Please design the uprights behind the large side doors of a litter robot. There are two to a door and two doors to a machine, so 40 a year, and one design should serve hinge side and latch side.

Heights are from the lower edge of the door's skin, which is 689 mm high with corner radii of 22 mm below and 38 mm above. Two cross members, 20 mm high, meet the upright at 35 and 613 mm. Hinge arms, 10 mm thick, land with their lower faces at 113 and 523 mm; on the other side a latch keeper lands from 286 to 334 mm. Arms and keeper end 20 mm behind the skin, in a strip 10 to 22 mm in from its side edge.

The door weighs 6 kg, with its centre 470 mm from the hinge. It lives outdoors.

Arms and keeper end 20 mm behind the skin, so a 20 mm square tube fills that depth exactly: skin on its front, fittings on its back. Sawn 6063-T6 tube needs no other work, and it welds to its neighbours.

The door's weight pulls on the arms with 6 x 9.81 x 0.47/0.41 = 68 N. They sit about 85 mm from the cross members, so the tube bends with under 6 N m. With a 2 mm wall that is about 7 MPa, which leaves plenty for the softened metal at the welds.

It is 635 mm long, from 20 to 655 mm up. That carries the glue line close to both ends of the skin and still stays inside its rounded corners. Without holes or handed ends, one piece fits all four places.

CAD program (OpenSCAD, mm):

```openscad
// Side stile. SIDE_STILE_Z counts from the ground, 405 mm below the lower edge of the door's skin; the tube is drawn about its middle, 337.5 mm above that edge.

$fn = 96;

DOOR_TUBE = 20;
DOOR_TUBE_WALL = 2;
SIDE_STILE_Z = [425, 1060];

length = SIDE_STILE_Z[1] - SIDE_STILE_Z[0];
wall = DOOR_TUBE_WALL;

module rectangle_rounded(w, h, r) {
    offset(r = r)
        square([w - 2 * r, h - 2 * r], center = true);
}

// Rectangular tube along z, about its middle.
module box_tube(w, h, wall, length) {
    linear_extrude(height = length, center = true)
        difference() {
            rectangle_rounded(w, h, wall + 0.5);
            rectangle_rounded(w - 2 * wall, h - 2 * wall, 0.5);
        }
}

box_tube(DOOR_TUBE, DOOR_TUBE, wall, length);
```
